Needed: 1,500 pistons a year for a gripper's greased 16 mm cylinder, fed with 4 to 8 bar from either side. With z measured up from the end of its 5.95 mm rod, which has an M3 thread, the piston moves up 5.25 mm and must itself stop against the cylinder's roof at z = 18.95, which has an 11.9 mm opening; at rest it must clear a cover with a rim at z = 2.3 and a 13.5 mm dish down to z = -2.3. It carries a 13 x 1.5 mm O-ring, a guide ring 2 mm high and a ring magnet of 15.5 x 13.5 x 2 mm, and it seats a spring of 11.4 mm outside diameter that needs 17.95 mm below the roof; air for closing enters outside the piston, just under the roof, and the rod takes up to 190 N.

The spring needs more length than a flat piston leaves, so this one is a deep cup around it. It is turned in two chuckings from 6061-T6, which keeps the moving mass low, and anodised.

The cup is 11.8 mm wide and its floor lies 1 mm above the rod's end. That millimetre forms a 6 mm socket, which centres the piston on the rod; a countersunk M3 screw holds it from below. The boss around the screw is 13.2 mm wide and dips into the cover's dish.

The skirt is 0.8 mm thick and ends 5.25 mm below the roof, so it is the stop. A 1.2 mm cross hole lets closing air into the cup while the skirt rests there.

The seal's groove is 13.35 mm in diameter, which squeezes the ring by 12%. The lands, at 15.75 mm, leave the sliding to seal and guide ring.

The model, in build123d:

```python
"""Piston, drawn at rest. Here z = 0 lies 3.5 mm below the rod's end, from which the brief measures."""

from build123d import *

BREAK = 0.15  # at the rims of the cup and its socket
ROOF_Z = 22.45
ROD_D = 6
GROOVE_H = 1.9
PISTON_STROKE = 5.25  # from rest up to the roof
ROD_END_Z = 3.5
PISTON_D, PISTON_Z, PISTON_TOP = 15.75, 6.8, 11.1
PISTON_GROOVE_D, PISTON_GROOVE_Z, PISTON_CHAMFER = 13.35, 8.4, 0.3
BOSS_D, BOSS_Z = 13.2, 1.5
CUP_D, CUP_Z, SKIRT_D = 11.8, 4.5, 13.4
SKIRT_TOP = ROOF_Z - PISTON_STROKE  # it lands on the roof when the jaws are open
VENT_D, VENT_Z = 1.2, 15.9
PISTON_HOLE = 3.4
PISTON_SINK = 6.9
DOWN = (Align.CENTER, Align.CENTER, Align.MAX)


def from_below(x, y, z):
    return Location((x, y, z), (180, 0, 0))


def countersink(d):
    Cone(0, d / 2, d / 2, align=DOWN, mode=Mode.SUBTRACT)


def half_section(*points):
    """The section of a turned shape, from (diameter, z) points."""
    with BuildSketch(Plane.XZ) as section:
        with BuildLine():
            Polyline([(d / 2, z) for d, z in points], close=True)
        make_face()
    return section.sketch


c = PISTON_CHAMFER
with BuildPart() as piston:
    # Cup with the seal's groove, the guide ring's shoulder and a socket that centres it on the rod
    cup = half_section(
        (PISTON_HOLE, BOSS_Z), (BOSS_D - 2 * c, BOSS_Z), (BOSS_D, BOSS_Z + c), (BOSS_D, PISTON_Z),
        (PISTON_D - 2 * c, PISTON_Z), (PISTON_D, PISTON_Z + c), (PISTON_D, PISTON_GROOVE_Z),
        (PISTON_GROOVE_D, PISTON_GROOVE_Z), (PISTON_GROOVE_D, PISTON_GROOVE_Z + GROOVE_H),
        (PISTON_D, PISTON_GROOVE_Z + GROOVE_H), (PISTON_D, PISTON_TOP - c), (PISTON_D - 2 * c, PISTON_TOP),
        (SKIRT_D, PISTON_TOP), (SKIRT_D, SKIRT_TOP - BREAK), (SKIRT_D - 2 * BREAK, SKIRT_TOP),
        (CUP_D + 2 * BREAK, SKIRT_TOP), (CUP_D, SKIRT_TOP - BREAK), (CUP_D, CUP_Z),
        (ROD_D + 2 * BREAK, CUP_Z), (ROD_D, CUP_Z - BREAK), (ROD_D, ROD_END_Z), (PISTON_HOLE, ROD_END_Z))
    revolve(cup, Axis.Z)
    with Locations(from_below(0, 0, BOSS_Z)):
        countersink(PISTON_SINK)

    # Air reaches the inside of the cup while the skirt rests on the roof
    with Locations(Location((0, 0, VENT_Z), (0, 90, 0))):
        Cylinder(VENT_D / 2, PISTON_D, mode=Mode.SUBTRACT)

result = piston.part
```
